This part turns with a crusher's main shaft and keeps dust and rain out of a frame bearing. It sits between a shaft shoulder, taken as zero, and a wheel hub of 230 mm diameter at 15 mm. The shoulder is 138 mm across, with a 1.5 mm radius at its foot; the ring must pass over a ground wheel seat of 130.06 mm. The fixed housing cover has a 188 mm bore and ends at 6 mm. Two grooves in it, of 200 to 216 and 228 to 244 mm diameter, have their floors at −6 mm; outside the larger one the cover ends at 0 mm. A lock nut of 180 mm diameter ends at −2 mm. The shaft runs at 331 rpm and shifts about 1 mm endways as it warms. Eighty are wanted each year.

Space is short: 15 mm from shoulder to hub. The ring is therefore a thin flange with two long lips that reach back into the cover's grooves.

It starts as a ring cut from C45 plate. The grooves between the lips are milled, and it is then turned from both sides to one rim, so that lips and bore run true to each other.

The bore is 130.1 mm, which slides over the wheel seat, and its chamfer clears the radius at the shoulder. The 186 mm body runs 1 mm clear in the cover's bore.

Each lip is 6 mm wide and 12 mm long. It has 1 mm on each flank and 3 mm at its tip, enough for the shaft's growth. The lips reach 3 mm behind the shoulder, outside the lock nut, where the body could not go. The 6 mm flange ends at 242 mm diameter, and its rim throws off water and dust.

CAD program (CadQuery, mm):

```python
"""Outer labyrinth ring. Spent grease from the bearing fills the gaps round its lips, and its rim flings dust and water off."""

import cadquery as cq

WHEEL_BORE = 130
WHEEL_GRIP = 0.06
SLIP = 0.04
OUTER_RING_X = 740
OUTER_RING_D = 186
OUTER_RING_BORE = WHEEL_BORE + WHEEL_GRIP + SLIP  # passes over the wheel seat
RING_CHAMFER = 1.5
LIP = 6
OUTER_LIP_RS = (101, 115)
OUTER_LIP_HEIGHT = 12
OUTER_FLANGE = 6
WHEEL_X = 855
HUB_W = 200
HUB_X = WHEEL_X - HUB_W / 2


def outer_ring_section():
    """z = 0 bears on the shaft's shoulder, the other end on the wheel's hub; the lips stand under the flange and reach past the body, below z = 0."""
    top, bore, body, rim = HUB_X - OUTER_RING_X, OUTER_RING_BORE / 2, OUTER_RING_D / 2, OUTER_LIP_RS[-1] + LIP
    face, edge = top - OUTER_FLANGE, RING_CHAMFER
    tip = face - OUTER_LIP_HEIGHT
    inner_lip, outer_lip = OUTER_LIP_RS
    return [
        (bore, top - edge),
        (bore, edge),
        (bore + edge, 0),
        (body, 0),
        (body, face),
        (inner_lip, face),
        (inner_lip, tip),
        (inner_lip + LIP, tip),
        (inner_lip + LIP, face),
        (outer_lip, face),
        (outer_lip, tip),
        (rim, tip),
        (rim, top - edge),
        (rim - edge, top),
        (bore + edge, top),
    ]


result = (
    cq.Workplane("XZ")
    .polyline(outer_ring_section())
    .close()
    .revolve(360, (0, 0, 0), (0, 1, 0))
)
```
